Between the two girders of a 15 t transfer cart, whose facing sides are 1,250 mm apart, this member carries the 10 mm deck plate that is welded on top of it. The girders are clamped up against its ends and welded there, so its length needs no play. Three deck stiffeners, each 12 mm thick and 120 mm deep, run through it without a break, at its middle and 315 mm to either side. Cables up to 10 mm thick must also pass, in bundles at 60 and 460 mm each side of the middle, 142 mm below the deck's underside. With 15 t on one square metre, the beam's share is 108 kN over the middle metre of its length. The cart works indoors, and 140 are needed a year.

108 kN over the middle metre of a 1,250 mm span bends the beam with 108 x (1.25/4 - 1/8) = 20 kN m. I use a channel 250 mm deep with 80 mm flanges, folded from 10 mm S235 plate. A folded channel needs no seam of its own, and its openings are laser-cut while it is flat.

The stiffeners pass through notches 14 mm wide and 122 mm deep, which leaves 2 mm of play in width and in depth for fitting up. In a notch only 120 mm deep, a stiffener 1 mm over its depth would hold the beam 1 mm off the deck, and so would a fold that is 1 mm out. Each notch cuts the top flange, so there the deck has to serve as the upper flange. Counting 300 mm of deck width, the lower edge at the middle notch sees about 61 MPa.

Four 54 mm holes take grommets for the cables. They lie close to mid-depth, where bending stress is well below that at the lower edge. Every beam gets all four, so that the beams are alike and can face either way.

The model, in build123d:

```python
"""Cross beam. Folded channel, its back on z = 0 and +y up; notched for the stiffeners.
x = 0 is the beam's middle, and y = 0 its mid-depth, 125 below the deck's underside."""

import math
from build123d import *

RAIL_H = 107
DECK_T = 10
DECK_Z = RAIL_H + 500
UNDER = DECK_Z - DECK_T
FLAT_T = 12  # of the stiffeners
FIT_UP = 2  # play of a stiffener in its notch, in width and in depth
GIRDER_Y = 740
GIRDER_W = 230
BAY_W = 2 * GIRDER_Y - GIRDER_W
BEAM_L, BEAM_H, BEAM_W, BEAM_T, BEAM_R = BAY_W, 250, 80, 10, 15
WAY_YS, WAY_Z, WAY_D = (60, 460), 455, 54  # cable holes in the beams
GRID_PITCH, STIFFENER_H = (BAY_W - FIT_UP + FLAT_T) / 4, 120
STIFFENER_YS = (-GRID_PITCH, 0, GRID_PITCH)
TRAY_BOLT_IN = 55
CUT = Mode.SUBTRACT
Y = Vector(0, 1, 0)
Z = Vector(0, 0, 1)


def corner_arc(a, b, c, radius):
    """Start, middle and end of the arc that rounds the corner at b."""
    u, v = (a - b).normalized(), (c - b).normalized()
    half = math.radians(u.get_angle(v)) / 2
    back = radius / math.tan(half)
    return b + u * back, b + (u + v).normalized() * (radius / math.sin(half) - radius), b + v * back


def outline(corners, plane=Plane.XY):
    """A face through corners (x, y) or (x, y, radius)."""
    points = [Vector(*c[:2]) for c in corners]
    runs = [corner_arc(points[k - 1], p, points[(k + 1) % len(points)], c[2]) if c[2:] and c[2] else (p,)
            for k, (p, c) in enumerate(zip(points, corners))]
    edges = []
    for run, following in zip(runs, runs[1:] + runs[:1]):
        if len(run) == 3:
            edges.append(Edge.make_three_point_arc(*run))
        if (following[0] - run[-1]).length > 1e-6:
            edges.append(Edge.make_line(run[-1], following[0]))
    return plane.location * Face(Wire(edges))


def both_sides(half):
    """The corners of a symmetric outline from those of its right half."""
    return [(-c[0], *c[1:]) for c in reversed(half)] + list(half)


def folded(path, t, r, plane):
    """Section of a bent plate: path follows one face, the metal lies to its left, r is the inside radius."""
    points = [Vector(*p) for p in path]
    ways = [(b - a).normalized() for a, b in zip(points, points[1:])]
    near, far = [], []
    for p, before, after in zip(points, ways[:1] + ways, ways + ways[-1:]):
        turn = before.cross(after).Z
        q = p + Z.cross(before + after) * (t / (1 + before.dot(after)))
        radii = (0, 0) if abs(turn) < 1e-9 else (r + t, r) if turn > 0 else (r, r + t)
        near.append((p.X, p.Y, radii[0]))
        far.append((q.X, q.Y, radii[1]))
    return outline(near + far[::-1], plane)


def block(xs, ys, zs, radius=0, mode=Mode.ADD):
    """A box between limits, its upright edges rounded."""
    corners = [(xs[0], ys[0], radius), (xs[1], ys[0], radius), (xs[1], ys[1], radius), (xs[0], ys[1], radius)]
    extrude(outline(corners, Plane.XY.offset(zs[0])), zs[1] - zs[0], dir=Z, mode=mode)


def pins(d, places, zs, mode=Mode.ADD):
    """Upright cylinders, or holes, at places (x, y)."""
    with Locations(*[(x, y, zs[0]) for x, y in places]):
        Cylinder(d / 2, zs[1] - zs[0], align=(Align.CENTER, Align.CENTER, Align.MIN), mode=mode)


def peg(d, start, way, length, mode=Mode.ADD):
    """A cylinder, or a hole, in any direction."""
    with Locations(Plane(start, z_dir=way)):
        Cylinder(d / 2, length, align=(Align.CENTER, Align.CENTER, Align.MIN), mode=mode)


BEAM_MID = UNDER - BEAM_H / 2
BEAM_WAYS = [(s * y, WAY_Z - BEAM_MID) for y in WAY_YS for s in (-1, 1)]
NOTCH_W, NOTCH_FOOT = FLAT_T + FIT_UP, BEAM_H / 2 - STIFFENER_H - FIT_UP
tapped = ()

with BuildPart() as beam:
    extrude(folded(both_sides([(BEAM_H / 2, 0), (BEAM_H / 2, BEAM_W)]), BEAM_T, BEAM_R, Plane.YZ), BEAM_L / 2, both=True)
    for x in STIFFENER_YS:
        block((x - NOTCH_W / 2, x + NOTCH_W / 2), (NOTCH_FOOT, BEAM_H), (0, BEAM_W), mode=CUT)
    pins(WAY_D, BEAM_WAYS, (0, BEAM_T), CUT)
    for x in tapped:
        peg(10, (x, -BEAM_H / 2, TRAY_BOLT_IN), Y, BEAM_T, CUT)

result = beam.part
```
